The lift's ball screw stands in two angular-contact bearings, 12 × 28 × 8 mm, stacked in a bore whose upper ring lies flush with the top of its housing. Please design what keeps the outer rings down. The lift's weight presses them into the bore, but when the motor drives the lift down into its buffers, the screw pulls upward with up to 2000 N.

Take the screw's axis and the housing's top as datum. The top face is 48 × 40 mm and has four M4 threads at (±17, ±12), 9 mm deep. The inner ring turns, and so does the 16 mm screw that rises from it; touch neither. At its lowest the ball nut comes down to 17 mm above the face. The place is dry and indoors. One per robot, 200 a year.

A flat plate does this, laser-cut from 3.04 mm 6061-T6, since the rings lie flush and nothing needs a step. It measures 48 × 38 mm with 4 mm corners, and stays on the housing's face.

The middle hole is 24 mm. It laps the 28 mm outer ring by 2 mm all round and leaves 4 mm round the screw.

Each of the four screws takes 500 N of the upward pull, 7.8 mm outside the middle of the ring's lap. A quarter of the plate, some 20 mm wide, bears that bending: 500 × 7.8 / 31 mm³ = 126 MPa, about half of the alloy's yield. With M4 cap heads on top the stack is 7 mm high, well below the nut.

CAD program (CadQuery, mm):

```python
"""Bearing cap."""

import cadquery as cq

CLEARANCE = {2: 2.4, 2.5: 2.9, 3: 3.4, 4: 4.5, 5: 5.5, 6: 6.6}  # ISO 273 medium
PLATE = 3.04


def grid(xs, ys):
    return [(x, y) for x in xs for y in ys]


def both(size, middle=0):
    return middle - size, middle + size


THRUST_OD = 28
CAP_SCREWS = grid(both(17), both(12))

cap = (
    cq.Workplane("XY")
    .rect(2 * 24, 2 * 19)
    .extrude(PLATE)
    .edges("|Z")
    .fillet(4)
)
cap = cap.cut(cq.Workplane("XY").circle((THRUST_OD - 4) / 2).extrude(PLATE))
cap = cap.cut(cq.Workplane("XY").pushPoints(CAP_SCREWS).circle(CLEARANCE[4] / 2).extrude(PLATE))

result = cap
```
